A stepper motor's rotor gets all its permanent flux from one magnet between two toothed steel cores. It must make one core north and the other south, with as much flux as the space allows.

The cores are 34.86 mm across, and the gaps between their teeth go down to a diameter of 33.46; the magnet must not reach into those gaps. It sits round a non-magnetic shaft collar 12.7 in diameter and 3.1 long. The cores are pressed hard against both ends of that collar, and no press force may reach the magnet. It turns with the rotor, near 100 °C at worst, in air that is not always dry. The stator is assembled round it before it has to be magnetic. Yearly quantity 100,000.

Flux in this space comes from material and face area. Sintered NdFeB has a remanence of about 1.3 T, some three times that of ferrite, so a plain ring magnetised along its axis is enough. The grade is N42SH, good to 150 °C; ordinary grades stop at about 80 °C, short of what the rotor reaches. The outside is 32.8 mm, 0.33 mm a side inside the tooth gaps. With a 13 mm bore the face is 712 mm², good for at most 0.93 mWb.

The material is brittle, so the ring is 3 mm thick against the collar's 3.1 mm. The cores stop on the collar, and a 0.05 mm film of adhesive on each face fills the rest. The bore clears the collar by 0.15 mm all round, enough to slip over it but too much to centre a ring that fills the space: an outside of 33.4 mm has only 0.03 mm a side to spare, so it can reach 0.12 mm into the tooth gaps. The 32.8 mm outside leaves 0.18 mm for tolerances even with the bore hard against the collar, and costs about 4% of the flux.

Powder is pressed and sintered to shape, then both faces are ground, because the adhesive film depends on the thickness. The outside is ground too, as sintering alone can miss its diameter by some tenths of a millimetre. Nickel plating keeps damp air off. The ring is magnetised in the finished motor, which keeps assembly free of pull and steel dust.

CAD program (build123d, mm):

```python
"""Magnet. Magnetised along its axis."""

from build123d import *

MAGNET_D = 32.8  # clear of the cores' tooth gaps even with the bore hard against the collar
MAGNET_BORE = 13
MAGNET_T = 3
outside = MAGNET_D
bore = MAGNET_BORE
width = MAGNET_T

with BuildPart() as p:
    with BuildSketch():
        Circle(outside / 2)
        Circle(bore / 2, mode=Mode.SUBTRACT)
    extrude(amount=width)

result = p.part
```
